- Sweeps dirt from walls and corners toward the suction mouth of a floor robot.
- Turns clockwise seen from above, at 171 rpm; 0.025 N m, 0.1 peak.
- Datum: brush axis, heights from the floor; mm.
- Shaft: a 5.4 square from height 12.6 down to 7.6, slightly tapered, with a 2.6 screw up its middle. The screw's head is 4.9 across and 2.1 high.
- A felt ring, 13 outside, lies on the brush at height 12.6.
- Ceiling: 15.6 high within radius 15; 11.8 from there outward.
- Nozzle: its nearest edge is 45 from the axis and 13 above the floor; from there it slopes down to 7. Only bristles may pass it.
- Reach: about 78, with the bristles pressed on the floor. Tufts are 53 long, of 0.2 nylon.
- Meets skirting, rug edges and cables; the owner replaces it.
- 100,000 a year.

Stiff arms would snag on rug edges, so hub and arms are one piece of soft TPU, moulded over three nylon tufts. Each tuft is held for 7 mm in the arm's end. The arms stop at radius 32, well inside the nozzle's edge, and bristles cover the rest.

The arms are 3.6 mm thick. From radius 22 outward they slope down by 13 degrees, and the tufts follow. Left free, the tips would lie below the floor. The floor bends them up by about 6.5 mm, and this presses them into corners.

Each arm leaves the hub ahead of its tuft in the direction of rotation, then curves back.

A square socket, 5.6 across and 5 deep, takes the torque, so the screw only holds the brush on. Its head is sunk in the domed underside, which slides over low obstacles. A ring-shaped hollow in the hub's top avoids a thick lump of TPU.

The part in CadQuery (millimetres):

```python
"""Left brush."""

import math
import cadquery as cq

DRAFT = 0.6  # degrees, of moulded walls
L_CLEAR = 2.9
BRUSH_R = 78.0
HUB_D = 26.0
HUB_Z = (4.0, 12.6)
HUB_BRIM = 7.0
ARM_R, ARM_SWEEP, ARM_CLOCK = 32.0, 7.0, 22.0  # where the tufts start; how far the arms curve; arms to the square
ARM_T, ARM_KNEE, DROOP = 3.6, 22.0, 13.0  # beyond the knee, arm and tuft slope toward the floor
TUFT_H, TUFT_W, TUFT_IN = 1.6, 3.2, 7.0  # a tuft at its root, and its length inside the arm
TUFT_Z = HUB_BRIM - (ARM_R - TUFT_IN - ARM_KNEE) * math.tan(math.radians(DROOP))
SQUARE = 5.4
SQUARE_END = 7.6
HUB_SEAT = 6.3


def spun(profile):
    """An (r, z) profile revolved about z."""
    return cq.Workplane("XZ").polyline(profile).close().revolve(360, (0, 0, 0), (0, 1, 0))


def arm_edge(s):
    """Control points of one curved edge of an arm, from the hub outward."""
    return [
        (HUB_D / 2 - 5, side * ARM_SWEEP + s * 2.4),
        (HUB_D / 2 + 4, side * ARM_SWEEP / 2 + s * 2.6),
        (HUB_D / 2 + 7, s * 2.8),
        (ARM_R - TUFT_IN - 1, s * 2.8),
    ]


side = -1
low, high = HUB_Z

brush = (
    cq.Workplane("XZ")
    .moveTo(HUB_D / 2, HUB_BRIM)
    .lineTo(HUB_D / 2 - 0.1, high)
    .lineTo(0, high)
    .lineTo(0, low)
    .lineTo(4, low)
    .radiusArc((HUB_D / 2, HUB_BRIM), -18)
    .close()
    .revolve(360, (0, 0, 0), (0, 1, 0))
)

# the arms' thickness, level as far as the knee and sloping beyond it
top, bottom = HUB_BRIM + ARM_T / 2, HUB_BRIM - ARM_T / 2
drop = (BRUSH_R - ARM_KNEE) * math.tan(math.radians(DROOP))
slope = spun([(0, bottom), (ARM_KNEE, bottom), (BRUSH_R, bottom - drop), (BRUSH_R, top - drop), (ARM_KNEE, top), (0, top)])

# the socket of a tuft, open at the end of the arm
tuft = (
    cq.Workplane("XY")
    .box(TUFT_IN + 2, TUFT_W, TUFT_H, centered=(False, True, True))
    .rotate((0, 0, 0), (0, 1, 0), DROOP)
    .translate((ARM_R - TUFT_IN, 0, TUFT_Z))
)

# it leaves the hub ahead of its tuft and curves back
arm = (
    cq.Workplane("XY")
    .bezier(arm_edge(1))
    .lineTo(ARM_R, 2.8)
    .lineTo(ARM_R, -2.8)
    .lineTo(ARM_R - TUFT_IN - 1, -2.8)
    .bezier(arm_edge(-1)[::-1])
    .close()
    .extrude(high)
    .intersect(slope)
    .cut(tuft)
)
for k in range(3):
    brush = brush.union(arm.rotate((0, 0, 0), (0, 0, 1), side * ARM_CLOCK + 120 * k))

brush = brush.cut(spun([(6.2, high), (HUB_D / 2 - 2, high), (HUB_D / 2 - 2.2, low + 4.2), (6.4, low + 3)]))

square = (
    cq.Workplane("XY", origin=(0, 0, high))
    .placeSketch(cq.Sketch().rect(SQUARE + 0.2, SQUARE + 0.2).vertices().fillet(0.6))
    .extrude(SQUARE_END - high, taper=DRAFT)
)
seat = cq.Workplane("XY", origin=(0, 0, low)).circle(5.3 / 2).extrude(HUB_SEAT - low)
screw = cq.Workplane("XY", origin=(0, 0, HUB_SEAT)).circle(L_CLEAR / 2).extrude(SQUARE_END - HUB_SEAT)

result = brush.cut(square).cut(seat).cut(screw)
```
